Hold down the end of a thin steel cover strip, 16 mm wide, on a linear axis, so that it can't creep as the carriage runs under it. The strip lies in a seat 16.8 mm wide; a fixed tongue reaches 4.5 mm over it from the end of the body, with 1.6 mm between the strip's top and the tongue's underside. Two M2.5 set screws with 90° cone points come down through the tongue, 2.1 mm from the body's end and 4.5 mm either side of the middle. The part has to go in from the open side after the strip is laid, and must not fall out when the screws are slackened. We need 8,000 a year.

Screw points alone would dent a thin strip, so a small plate spreads their force. It is 16 mm wide, like the strip, and 4 mm long, which fits under the 4.5 mm tongue. At 1.2 mm thick it leaves 0.4 mm of the gap free, enough to slide it in over the strip.

Two holes of 1.2 mm, countersunk to 2.2 mm at 90°, sit 4.5 mm either side of the middle. The screws' cones centre the plate in them, and keep it in place when they are backed off a little. No other fastening is needed.

Stainless 304 doesn't rust against the strip. The outline is laser-cut from sheet with 0.6 mm corners, the seats are drilled and countersunk in a jig, and tumbling takes off the burr that could mark the strip.

The part in build123d (millimetres):

```python
"""Strip clamp. The set screws' cones centre it, and keep it in when they are slackened.
Origin at the middle of its underside, on the strip, 2.1 mm from the body's end; x runs along the strip."""

from build123d import *

STRIP_W = 16
CLAMP_L = 4
CLAMP_T = 1.2
CLAMP_SINK = 2.2
STRIP_SCREW_Y = 4.5
DOWN = (0, 0, -1)


def turned(points, mode=Mode.ADD, axis=Axis.X):
    """Revolves a half section: (x, radius) about X, or (radius, z) about Z. A third number rounds that corner."""
    with BuildSketch(Plane.XY if axis == Axis.X else Plane.XZ) as half:
        Polygon(*(p[:2] for p in points), align=None)
        for p in points:
            if len(p) == 3:
                fillet(half.vertices().sort_by_distance((*p[:2], 0))[0], p[2])
    revolve(half.sketch, axis, mode=mode)


def prism(plane, size, length, at=((0, 0),), r=0, taper=0, mode=Mode.ADD, both=False):
    """Extrudes a circle (size is its diameter) or a rectangle with corner radius r, at each place."""
    with BuildSketch(plane) as outline:
        with Locations(*at):
            if not isinstance(size, tuple):
                Circle(size / 2)
            elif r:
                RectangleRounded(*size, r)
            else:
                Rectangle(*size)
    extrude(outline.sketch, length, taper=taper, mode=mode, both=both)


def hole(at, along, d, depth, **more):
    return dict(at=at, along=along, d=d, depth=depth, **more)


def drill(holes):
    """Cuts drilled holes, each with its point and its thread, reamed size or countersink."""
    tools = []
    for h in holes:
        r, depth = h["d"] / 2, h["depth"]
        wide, to = h.get("tap", h.get("ream", h["d"])) / 2, h.get("tap_depth", depth)
        sink = h.get("countersink", 2 * wide) / 2
        points = [(0, 0), (0, sink), (sink - wide, wide), (to, wide), (to, r), (depth, r), (depth + (0 if h.get("flat") else 0.6 * r), 0)]
        with BuildPart(mode=Mode.PRIVATE) as tool:
            turned(list(dict.fromkeys(points)))
        tools.append(Plane(h["at"], z_dir=h["along"]).location * Rot(0, -90, 0) * tool.part)
    add(tools, mode=Mode.SUBTRACT)


CLAMP_HOLES = [hole((0, y, CLAMP_T), DOWN, 1.2, CLAMP_T + 0.5, countersink=CLAMP_SINK) for y in (-STRIP_SCREW_Y, STRIP_SCREW_Y)]

with BuildPart() as clamp:
    prism(Plane.XY, (CLAMP_L, STRIP_W), CLAMP_T, r=0.6)
    drill(CLAMP_HOLES)

result = clamp.part
```
